- Keeps paint hoses in order between a colour changer on a robot's forearm and the inlet further along, where they enter the arm.
- It stands on a flat aluminium plate, 8 mm thick and 136 mm wide, that may be tapped. Datum: the plate's face and centre line.
- Up to six hoses, 10 mm outside, pass along the arm, 25 to 50 mm above the plate. They must slide a little without being cut.
- Side pull from the hoses: 100 N in all, along the arm.
- Space: 130 mm across the arm, 60 mm along it, 80 mm high.
- Paint mist and solvent; the guide is wiped down daily.
- Yearly need: 300.

Six hoses go in pairs through three holes. Two 10 mm hoses need 20 mm, so the holes are 22 mm, at 36 mm pitch. Their centres stand 37 mm above the plate, in the middle of the hoses' path.

One bent sheet gives both foot and upright: 3 mm aluminium, 116 mm wide, with a single 90° bend. The pull of 100 N at 37 mm makes 3.7 Nm at the bend. With 116·3²/6 = 174 mm³ that is 21 MPa, small for 5052-H32. A thinner sheet would carry it too, but would give the hoses a sharper edge.

Two M6 screws, 60 mm apart, hold the foot to the plate.

Outline and holes are laser-cut flat, then the piece is bent. Tumbling rounds the hole edges so that they don't cut the hoses. Powder coating protects it from solvent, and the rounded outer corners are easy to wipe. But coated all over, the guide would have no sure path to earth: the hoses' rubbing could charge it until it sparks in the solvent mist. So a ring 12 mm across is masked round each screw hole on the foot's upper face before coating, and the 10 mm screw heads bear on bare metal.

The plate lies on a rubber gasket, so it too is earthed only through its screws. Its designer is asked to keep the guide's two M6 threads free of paint, and to leave the same bare rings under the heads of the screws that hold the plate to the arm, with clean threads below them. Threadlocker can insulate a screw, so once it has set, and before use, the guide must measure under 1 megohm to the robot's earth.

CAD program (CadQuery, mm):

```python
"""Hose guide."""

import math
import cadquery as cq

THICKNESS = 3
BEND_RADIUS, BEND_K = 2.25, 0.43  # inside radius and neutral line, in thicknesses
GUIDE_SCREWS = [(0, -30), (0, 30)]  # round each, a ring 12 across on the foot's upper face is masked from the coating, to earth the guide
SCREW_CLEAR = 6.6
HOSE_HOLE = 22

# the flat runs from x = -12 to 78, with the middle of its bend at x = 20
length = math.radians(90) * (BEND_RADIUS + BEND_K) * THICKNESS
inside = BEND_RADIUS * THICKNESS
outside = inside + THICKNESS
x0, x1 = 20 - length / 2, 20 + length / 2
face = x0 + outside  # outer face of the upright
rise = outside - x1  # from x in the flat to z on the upright

result = (
    cq.Workplane("XZ")
    .moveTo(-12, 0)
    .lineTo(x0, 0)
    .tangentArcPoint((outside, outside))
    .lineTo(face, 78 + rise)
    .lineTo(face - THICKNESS, 78 + rise)
    .lineTo(face - THICKNESS, outside)
    .tangentArcPoint((-inside, -inside))
    .lineTo(-12, THICKNESS)
    .close()
    .extrude(58, both=True)
)
result = result.edges("|Z and <X").fillet(5)
result = result.edges("|X and >Z").fillet(14)

screw_holes = (
    cq.Workplane("XY", origin=(0, 0, -0.5))
    .pushPoints(GUIDE_SCREWS)
    .circle(SCREW_CLEAR / 2)
    .extrude(THICKNESS + 1)
)
hose_holes = (
    cq.Workplane("YZ", origin=(face - THICKNESS - 0.5, 0, 0))
    .pushPoints([(y, 54 + rise) for y in (-36, 0, 36)])
    .circle(HOSE_HOLE / 2)
    .extrude(THICKNESS + 1)
)
result = result.cut(screw_holes).cut(hose_holes)
```
